- Fixed anchor on a switch box's end wall. A padlock through it and the handle locks the switch at OFF.
- Datum: the handle's pivot and the wall's outer face. At OFF the handle's front arm slopes 39° down, away from the duct.
- The shackle, up to 7 mm thick, runs parallel to that arm, 9.5 mm below its centre line and 16.5 mm out from the wall. It comes through a slot in the handle and must enter the tab 53 mm from the pivot.
- The handle sweeps over the tab through 78°; its underside there is 25.5 mm from the wall.
- The hub's flange, 25 mm in radius, turns close to the wall.
- Worst load: 150 N on the front eye, 104.5 mm from the pivot, gives 150 x 104.5 / 53 = 296 N across the shackle.
- Indoors; 3,000 needed yearly.

A shackle has to pass straight through, so the tab is an L: a foot on the wall and an upright square to the shackle. I cut it from 3 mm S355 and bend it once at a 3 mm radius. It is then welded to the end wall and painted with the box.

The 9 mm hole gives a 7 mm shackle 1 mm all round for paint and misalignment. The upright stands 24.5 mm high, which leaves 1 mm under the passing handle and 3.5 mm of steel beyond the hole.

A pull on the locked handle pushes the tab edgewise, along its 18 mm width. At the root that gives 296 x 16.5 / (3 x 18² / 6) = 30 MPa. Turned flat to the pull, the same section would see six times as much.

The foot points toward the pivot and has about 20 mm of flat for welding. It ends 28 mm from the pivot, 3 mm clear of the hub's flange. The outer corners are rounded to 4 mm for hands.

CAD program (CadQuery, mm):

```python
"""Lock tab. At OFF its hole is in line with the lower slot in the handle's ramp: a shackle's leg passes straight through both.

The origin lies on the wall's outer face, in the middle of the upright. The handle's pivot is at x = 53, y = 9.5; z points into the box.
"""

import cadquery as cq

PLATE = 3  # levers and brackets, bent at one thickness

part = (
    cq.Workplane("XZ")
    .polyline([
        (25, 0),
        (-PLATE / 2, 0),
        (-PLATE / 2, -24.5),
        (PLATE / 2, -24.5),
        (PLATE / 2, -PLATE),
        (25, -PLATE),
    ])
    .close()
    .extrude(9, both=True)
    .edges(cq.selectors.NearestToPointSelector((PLATE / 2, 0, -PLATE)))
    .fillet(PLATE)
    .edges(cq.selectors.NearestToPointSelector((-PLATE / 2, 0, 0)))
    .fillet(2 * PLATE)
    .edges("|X and <Z")
    .fillet(4)
)

hole = cq.Workplane("YZ").center(0, -16.5).circle(9 / 2).extrude(PLATE, both=True)

result = part.cut(hole)
```
